Work table of an assembly machine; 20 a year, indoors. x right, y back, mm. Room: x ±420, y −420 to 440. It should weigh under 25 kg.

- Frame: M8 at (±380,−260), (±380,400), (0,−260), (0,400); front face y −280.
- Below: 14 kg indexer at (162,104), Ø80 spigot; from there M8 at (±52,±52), 6 mm pins at (±52,0). M4 earth (−240,270).
- 29 kg feeder: M8 (331.3,−172.4), (81.4,−201.2), (82.7,−363.6), (332.6,−359.6).
- Head: M6 (−74,108.7), (−74,200.7); 4 mm pins (−54,124.7), (−94,184.7).
- Pick arm: M5 (94.3,−113), (164.3,−113); pins (107.3,−128), (151.3,−98).
- Unloader: M6 (6/20,332/369); pins (13,351), (47,395).
- Column: Ø30 way (−299,360), four M6 on radius 42, at 45°.
- Track drives: M5 (−315/−167,−64.5/−11.5); M4 (−15.5/19.5,−176/−88).
- Sensor: M5 (386,127.5/140.5).
- Controller, clips: M4 (−194.5,−259.3), (−185.1,−169.8), (−119.5,−176.7), (−388,−24), (−72,−226), (−160,225).
- Ø36 cable bushings: (−96,−200), (−205,335), (255,−105).

Every station on the table is placed by this plate, so all its holes are made in one piece of rolled 6061 plate, 800 x 820 x 12 mm. It weighs about 21 kg; steel would weigh about 61.

Thickness comes from the screws. Twelve millimetres gives an M8 thread 1.5 diameters, and frame screws sunk 8.5 mm still have 3.5 mm under their heads. Bending hardly matters: half the 29 kg feeder, taken at its front screws, stands 84 mm in front of the frame, and 142 N x 84 mm on a 300 mm width gives about 1.7 MPa. The middle bends more: the indexer and its dial, 19 kg taken halfway across the 620 mm between the rails, put 186 N x 620 mm / 4 on the same width, which gives about 4 MPa and a steady sag of about 0.3 mm.

Pin holes are reamed 0.02 mm under size for a press fit. The indexer's spigot has 0.4 mm of play, because its pins do the locating. The front corners are rounded to 40 mm, and the edges of both faces are broken for the hands that meet them, though this is not drawn. Eleven spare M6 threads are added. The plate is routed from above, turned over to tap the earth thread and break the lower edges, and left bright.

CAD program (FreeCAD, mm):

```python
"""Table top."""

import math

import FreeCAD as App
import Part
from FreeCAD import Vector


def cos(degrees):
    return math.cos(math.radians(degrees))


def sin(degrees):
    return math.sin(math.radians(degrees))


def polar(radius, angle, centre=(0, 0)):
    return centre[0] + radius * cos(angle), centre[1] + radius * sin(angle)


def grid(us, vs):
    return [(u, v) for u in us for v in vs]


def both(size, middle=0):
    return middle - size, middle + size


UP = Vector(0, 0, 1)
DOWN = Vector(0, 0, -1)
PITCH = {3: 0.5, 4: 0.7, 5: 0.8, 6: 1, 8: 1.25, 10: 1.5, 12: 1.75}
TAP_DRILL = {3: 2.5, 4: 3.3, 5: 4.2, 6: 5, 8: 6.8, 10: 8.5, 12: 10.2}
CLEARANCE = {3: 3.4, 4: 4.5, 5: 5.5, 6: 6.6, 8: 9, 10: 11, 12: 13.5}
COUNTERBORE = {3: 6.5, 4: 8, 5: 10, 6: 11, 8: 15, 10: 18}
DOWEL_PRESS = 0.02
DOWEL_TIGHT = 3.98
DECK_W, DECK_FRONT, DECK_BACK, DECK_T, DECK_CORNER = 800, -400, 420, 12, 40
BAR = 40
FRAME_FRONT = -280
POST_X, FRONT_Y, BACK_Y = (DECK_W - BAR) / 2, FRAME_FRONT + BAR / 2, DECK_BACK - BAR / 2
POSTS = [(-POST_X, FRONT_Y), (POST_X, FRONT_Y), (POST_X, BACK_Y), (-POST_X, BACK_Y)]
DECK_EARTH = (-240, 270)
DECK_SINK = 8.5
SPARE_HOLES = [(-382, -322), (-360, -360), (-335, -175), (-138, -35), (-80, -57), (-39, 38), (-50, -32), (-80, -361), (-127, -311), (47, -375), (-110, -14)]
CABLE_HOLES, CABLE_HOLE_D = [(-96, -200), (-205, 335), (255, -105)], 36
DIAL_AT = (162, 104)
INDEXER_PILOT = 80
INDEXER_SCREWS = grid(both(52), both(52))
INDEXER_DOWELS = grid(both(52), [0])
SOCKET_R = 140  # from the dial's axis to each ball socket
SENSOR_X = 386
SENSOR_SIZE = (20, 11, 31)
HEAD_ROTARY = dict(length=117, width=65, height=37, table=60, top=48, pcd=44, m=5, bolt=6, bolts=46, dowels=[(-30, -20), (30, 20)])
PICK_ROTARY = dict(length=92, width=50, height=34, table=48, top=47, pcd=35, m=4, bolt=5, bolts=35, dowels=[(-22, -15), (22, 15)])
NUT_PICK = (-54, 48)
NUT_PLACE = (DIAL_AT[0] - SOCKET_R, DIAL_AT[1])
HEAD_X = -74
HEAD_Y = ((NUT_PLACE[0] - HEAD_X) ** 2 - (NUT_PICK[0] - HEAD_X) ** 2 + NUT_PLACE[1] ** 2 - NUT_PICK[1] ** 2) / 2 / (NUT_PLACE[1] - NUT_PICK[1])  # as far from the one as from the other
PAD_PICK = (46, -105)  # the last pad on the track
PAD_PLACE = (DIAL_AT[0], DIAL_AT[1] - SOCKET_R)
PICK_Y = -113
PICK_X = ((PAD_PLACE[1] - PICK_Y) ** 2 - (PAD_PICK[1] - PICK_Y) ** 2 + PAD_PLACE[0] ** 2 - PAD_PICK[0] ** 2) / 2 / (PAD_PLACE[0] - PAD_PICK[0])
UNLOADER_AT = (62, 357)
UNLOADER_FOOT_DOWELS = [(-49, -6), (-15, 38)]
NUT_LINEAR_AT = (-248, -38)
PAD_LINEAR_AT = (2, -136)
NUT_LINEAR_SIZES = dict(m=5, span=64, width=60, foot=(-73, 87), foot_w=64, foot_t=13, mass_top=48, carrier=(96, 112), leaf_w=40, leaf_t=1.2, clamp_h=14, pole=22, magnet_l=56,
                        side_z=(26, 102), slots=grid([-20], (62, 85)), window=19, side_screws=grid((-40, 5, 50), [38]), throw=0.3)
PAD_LINEAR_SIZES = dict(m=4, span=34, width=36, foot=(-46, 54), foot_w=46, foot_t=10, mass_top=29, carrier=(58, 70), leaf_w=24, leaf_t=0.8, clamp_h=10, pole=8, magnet_l=34,
                        side_z=(14, 64), slots=grid([-16], (37, 50)), window=10, side_screws=grid((-4, 10), [21]), throw=0.2)
PAD_FEEDER_AT = (207, -268)
PAD_DRIVE = dict(base_r=131, cover_r=124, cover_h=125, foot_r=112, foot_from=45, hand=-1, leaf_t=2, cable=50, twist=0.1)  # feeds clockwise at 100 Hz
FOOT_BOLT = 48
PAD_FOOT_TOES = (20, 195, 200, -15)
COLUMN_AT = (-299, 360)
COLUMN_WAY = 30
CONTROLLER_AT = (-157, -218)
CONTROLLER_TURN = -6
CONTROLLER_L = 78
CONTROLLER_EAR = 12
CABLE_CLIPS_AT = [(-388, -24), (-72, -226), (-160, 225)]


def station(point, turn=0):
    """A station's frame on the table, turned about the vertical."""
    return App.Placement(Vector(*point, 0), App.Rotation(UP, turn))


def moved_to(frame, points):
    places = [frame.multVec(Vector(x, y, 0)) for x, y in points]
    return [(place.x, place.y) for place in places]


def drilled(points, d, depth, level=0, way=DOWN):
    return [Part.makeCylinder(d / 2, depth, Vector(x, y, level), way) for x, y in points]


def tapped(points, m, depth, level=0, way=DOWN):
    """Blind threads: the tap drill goes three pitches further."""
    return drilled(points, m, depth, level, way) + drilled(points, TAP_DRILL[m], depth + 3 * PITCH[m], level, way)


def counterbored(points, m, depth, sink):
    return drilled(points, CLEARANCE[m], depth) + drilled(points, COUNTERBORE[m], sink)


def station_dowels():
    """A pair for each station: head, pick arm, unloader."""
    return [moved_to(frame, points) for frame, points in ((HEAD_BASE, HEAD_ROTARY["dowels"]), (PICK_BASE, PICK_ROTARY["dowels"]), (UNLOADER, UNLOADER_FOOT_DOWELS))]


def deck_threads():
    """Tapped holes, by size: where each station is screwed down."""
    return {
        4: moved_to(PAD_LINEAR, linear_bolts(PAD_LINEAR_SIZES)) + moved_to(CONTROLLER, CONTROLLER_SCREWS) + CABLE_CLIPS_AT,
        5: moved_to(NUT_LINEAR, linear_bolts(NUT_LINEAR_SIZES)) + moved_to(PICK_BASE, rotary_bolts(PICK_ROTARY)) + moved_to(SENSOR_POST, SENSOR_POST_SCREWS),
        6: SPARE_HOLES + moved_to(HEAD_BASE, rotary_bolts(HEAD_ROTARY)) + moved_to(UNLOADER, UNLOADER_FOOT_SCREWS) + moved_to(COLUMN, COLUMN_FOOT_SCREWS),
        8: moved_to(PAD_STAND, foot_bolts(PAD_DRIVE, PAD_FOOT_TOES)),
    }


DECK_SCREWS = POSTS + grid([0], (FRONT_Y, BACK_Y)) + [(DIAL_AT[0] + x, DIAL_AT[1] + y) for x, y in INDEXER_SCREWS]


def make_table_top():
    top = Part.makeBox(DECK_W, DECK_BACK - DECK_FRONT, DECK_T, Vector(-DECK_W / 2, DECK_FRONT, -DECK_T))
    for y, radius in ((DECK_FRONT, DECK_CORNER), (DECK_BACK, 3)):
        corners = [e for e in top.Edges if abs(e.Length - DECK_T) < 0.001 and abs(e.CenterOfMass.y - y) < 0.001]
        top = top.makeFillet(radius, corners)

    holes = counterbored(DECK_SCREWS, 8, DECK_T, DECK_SINK)
    holes += drilled([DIAL_AT], INDEXER_PILOT + 0.4, DECK_T)
    holes += drilled(CABLE_HOLES, CABLE_HOLE_D, DECK_T)
    holes += drilled([COLUMN_AT], COLUMN_WAY, DECK_T)
    holes += tapped([DECK_EARTH], 4, 7.5, -DECK_T, UP)
    holes += drilled(sum(station_dowels(), []), DOWEL_TIGHT, DECK_T)
    holes += drilled(moved_to(station(DIAL_AT), INDEXER_DOWELS), 6 - DOWEL_PRESS, DECK_T)
    for m, points in deck_threads().items():
        holes += drilled(points, m, DECK_T)
    return top.cut(holes).removeSplitter()


SENSOR_POST_SCREWS = grid([0], (18, 31))


def rotary_bolts(size):
    return grid(both(size["bolts"]), [0])


UNLOADER_FOOT_SCREWS = grid((-56, -42), (-25, 12))


def linear_bolts(size):
    return grid((size["foot"][0] + 6, size["foot"][1] - 6), both(size["foot_w"] / 2 - 5.5))


def drive_feet(drive):
    return [polar(drive["foot_r"], drive["foot_from"] + 90 * k) for k in range(4)]


def foot_bolts(drive, toes):
    return [polar(FOOT_BOLT, toe, foot) for foot, toe in zip(drive_feet(drive), toes)]


COLUMN_FOOT_SCREWS = [polar(42, 45 + 90 * k) for k in range(4)]
CONTROLLER_SCREWS = [(x, side * (CONTROLLER_L + CONTROLLER_EAR) / 2) for x, side in ((-33, -1), (-33, 1), (33, 1))]
SENSOR_POST = station((SENSOR_X, DIAL_AT[1] + SENSOR_SIZE[1] / 2))
HEAD_BASE = station((HEAD_X, HEAD_Y), 90)
PICK_BASE = station((PICK_X, PICK_Y))
UNLOADER = station(UNLOADER_AT)
NUT_LINEAR, PAD_LINEAR = station(NUT_LINEAR_AT), station(PAD_LINEAR_AT, 90)
PAD_STAND = station(PAD_FEEDER_AT)
COLUMN, CONTROLLER = station(COLUMN_AT), station(CONTROLLER_AT, CONTROLLER_TURN)

result = make_table_top()
Part.show(result)
```
